The switch box on a wet tile saw is a plastic tub that needs a splash-tight lid carrying the controls. Measure from the tub's rear wall and floor, x forward. At its rim the tub is 99 mm long and 76 mm wide, and its walls lean in by 1° toward the floor. The rim drops by 1 in 100 from 68.7 mm up at the rear to 68.1 mm at x = 54, then falls straight to 17.5 mm at the front, and carries a foam strip 2 mm thick that needs about 30% squeeze. Two bosses with M4 inserts stand at x = 7.5, 28 mm each side of the centre, with tops at 70 mm. At the front, the underside of the tub has a step 3 mm high and 4.2 mm deep. The lid holds a snap-in switch for a 38 x 22 mm cutout, which users pull, and a breaker with an M10 neck. It must be flame-retardant. Volume: 3,000 a year.

Mains parts and spray call for a closed, flame-retardant moulding, so the lid is injection moulded in PC-ABS V0, 2.5 mm thick and 2 mm at the sides.

It lands on the two bosses, which leaves 1.4 mm over the rim and squeezes the foam from 2 mm by 30%, however hard the screws are turned. Lips run 3 mm down over the tub's sides without a break and shed water past the seal.

The front wall goes down to the floor and turns under the tub in a hook that fills the step. Only two screws are then needed, both at the rear. Two ribs inside stiffen the slope and its bend into the top, so a pull on the switch doesn't spring the hook out.

Switch and breaker sit on the slope, facing the user. The lid is open to the rear and its top and sides lean by 1 in 100, so it leaves the mould along x.

CAD program (FreeCAD, mm):

```python
"""Switch lid."""

import FreeCAD as App
import Part
from FreeCAD import Vector

BOX_L = 102
BOX_H = 72
BOX_TOP = 56
BOX_FRONT = 20
LID_T = 2.5
LID_W = 82
LID_LIP = 7
LID_LEAN = 0.01
HOOK_Z = 3
LID_SCREWS = [(7.5, -28), (7.5, 28)]
SWITCH, BREAKER = (2, -11), (-6, 22)  # from the middle of the lid's slope
Z = Vector(0, 0, 1)
LID_SLOPE = App.Placement(
    Vector((BOX_TOP + BOX_L) / 2, 0, (BOX_H + BOX_FRONT) / 2),
    App.Rotation(Z, Vector(BOX_H - BOX_FRONT, 0, BOX_L - BOX_TOP)),
)


def inset(corners, by):
    """An anticlockwise outline, drawn in by so much."""
    points, moved = [Vector(x, y, 0) for x, y in corners], []
    for before, p, after in zip(points[-1:] + points[:-1], points, points[1:] + points[:1]):
        a, b = (p - before).normalize(), (after - p).normalize()
        q = p + Z.cross(a + b) * (by / (1 + a.dot(b)))
        moved.append((q.x, q.y))
    return moved


def prism(points, along):
    """A closed outline, extruded along a vector."""
    return Part.Face(Part.makePolygon(points + points[:1])).extrude(along)


def across(corners):
    """A side view of (x, z), drawn over more than the lid's width."""
    return prism([Vector(x, -LID_W, z) for x, z in corners], Vector(0, 2 * LID_W, 0))


def round_slope(body, r):
    """Rounds the upper and lower edges of the slope."""
    slope = max(body.Faces, key=lambda f: f.CenterOfMass.x + f.CenterOfMass.z)
    edges = [e for e in slope.Edges if abs(e.tangentAt(e.FirstParameter).y) > 0.99]
    return body.makeFillet(r, edges)


LID_SIDE = [(-10, -0.6), (BOX_L, HOOK_Z - LID_T), (BOX_L, BOX_FRONT), (BOX_TOP, BOX_H), (-10, BOX_H + (BOX_TOP + 10) * LID_LEAN)]
SLOPE_R = 6
SWITCH_CUT = (19, 11)


def lid_form(wall):
    y, x = LID_W / 2 - 0.8 * wall, -1 - wall
    plan = [(x, -y), (BOX_L + 1, BOX_L * LID_LEAN - y), (BOX_L + 1, y - BOX_L * LID_LEAN), (x, y)]
    side = round_slope(across(inset(LID_SIDE, wall)), SLOPE_R - wall)
    return prism([Vector(px, py, -5) for px, py in plan], Z * (BOX_H + 10)).common(side)


def lid_moulding():
    """Its lips run unbroken over the box's sides; the lower edge of its front hooks under the box"""
    (u, v), lips = SWITCH_CUT, inset(LID_SIDE, LID_LIP)
    opening = across([(-10, -5), (lips[1][0], -5), *lips[2:4], (-10, lips[4][1])])
    lid = lid_form(0).cut(lid_form(LID_T)).cut(round_slope(opening, 0.5))

    rib = across([(40, BOX_H - 1.5), (BOX_L - 22, 25.5), (BOX_L - 6, 25), (BOX_TOP, BOX_H - 1.5)])
    for y in (-31.5, 31.5):  # ribs keep the hook in when the switch is pulled
        plan = [(38, y - 0.6), (BOX_L, y - 1.2), (BOX_L, y + 1.2), (38, y + 0.6)]
        lid = lid.fuse(prism([Vector(px, py, 0) for px, py in plan], Z * BOX_H).common(rib))

    switch = Part.makeBox(2 * u, 2 * v, 4 * LID_T, Vector(SWITCH[0] - u, SWITCH[1] - v, -2 * LID_T))
    switch.Placement = LID_SLOPE
    return lid.cut(switch)


breaker_hole = Part.makeCylinder(10.3 / 2, 4 * LID_T, Vector(*BREAKER, -2 * LID_T))
breaker_hole.Placement = LID_SLOPE
screw_holes = [
    Part.makeCylinder(4.5 / 2, 4 * LID_T, Vector(x, y, BOX_H - 2 * LID_T))
    for x, y in LID_SCREWS
]

result = lid_moulding().cut([breaker_hole, *screw_holes]).removeSplitter()
Part.show(result)
```
